We need the piece that holds the ball screw's thrust bearings in a chromatograph's pump drive, between motor and screw. Measure forward from the motor's mounting face.

- Housing: a register 44 mm across and 4 deep at the motor face, then a 34.6 bore.
- Motor: its pilot, 38.1 across and 1.6 high, must be centred by your part.
- Bearings: two 608s (8 x 22 x 7) side by side, from 40 to 54.
- Behind them, a lock nut 15 across corners, from 36 to 40, and a turning coupling 20 across, from 11 to 33.
- The coupling's clamp screw is at 29.5, 6.6 to one side of the axis. A key reaches it from above through an 18 mm housing window, centred 3 to that side.
- The ball nut comes back to 65.

Pumping pushes the screw rearward with up to 400 N; on the return stroke seal drag pulls it forward. Clean, dry air. 4,000 a year.

Almost everything here is round and shares one axis, so I turn it from 6061-T6 bar and bore it from both ends.

A flange 43.96 across and 4.05 to 4.08 thick drops into the housing's register. Its rear recess, 38.15 across and 2 deep, takes the motor's pilot, so motor and screw are centred by the same piece. The barrel is 34 across and clears the housing bore; only the flange locates. The motor is not sure to clamp a flange that is just as thick as the register is deep: with 0.05 of error on each, it can be 0.1 loose, and the screw shifts that far whenever the force turns round. So mine is thicker, and I ask the housing's designer to hold the register to 4.00 to 4.03 deep. The flange then stands 0.02 to 0.08 proud, and the motor bears on it before it can touch the housing.

The bearings sit in a 21.99 seat, a light press. The large force points rearward, so a solid shoulder stands behind them. It is 2 thick, and its shear is 400 / (π x 22 x 2) = 3 MPa. Its 18 bore passes the lock nut. The small forward pull needs only a circlip, in a groove 23 across and 1.1 wide.

Behind the shoulder a 26 bore clears the coupling. A 17 hole in the wall, set 3 off the axis, lets the key reach the clamp screw. The part ends at 57.5, short of the ball nut.

CAD program (CadQuery, mm):

```python
"""Bearing cartridge."""

import cadquery as cq

SEAT_608 = 21.99
PUMP_COUPLING = (6.35, 6.35, 20, 22)
CLAMP_END = 3.5
KEY_HOLE = 17
KEY_OFFSET = 3
PUMP_COUPLING_Z = -118
PUMP_CLAMP = PUMP_COUPLING_Z + PUMP_COUPLING[3] - CLAMP_END
PUMP_LENGTH = 129
THRUST_BEARINGS = (-89, -75)
CARTRIDGE_FLANGE = 4.065  # 4.05 to 4.08 thick: it stands proud of a register 4.00 to 4.03 deep, so the motor clamps it


def turned(profile):
    """A profile of (diameter, z), revolved about z."""
    return cq.Workplane("XZ").polyline([(d / 2, z) for d, z in profile]).close().revolve(360, (0, 0), (0, 1))


def make_bearing_cartridge():
    """A shoulder takes the pumping force; a circlip, in a groove to DIN 472, takes the pull of the suction stroke.
    z runs forward, with the motor's mounting face at z = -129; y points up."""
    back, (low, high) = -PUMP_LENGTH, THRUST_BEARINGS
    cartridge = turned([
        (38.15, back), (43.96, back), (43.96, back + CARTRIDGE_FLANGE - 0.5), (43, back + CARTRIDGE_FLANGE),
        (34, back + CARTRIDGE_FLANGE), (34, high + 2.5), (32, high + 3.5), (22.8, high + 3.5), (SEAT_608, high + 3.1),
        (SEAT_608, high + 1.1), (23, high + 1.1), (23, high), (SEAT_608, high), (SEAT_608, low), (18, low),
        (18, low - 2), (26, low - 2), (26, back + 2), (38.15, back + 2),
    ])
    key_hole = cq.Workplane("XZ").moveTo(KEY_OFFSET, PUMP_CLAMP).circle(KEY_HOLE / 2).extrude(-22)
    return cartridge.cut(key_hole)


result = make_bearing_cartridge()
```
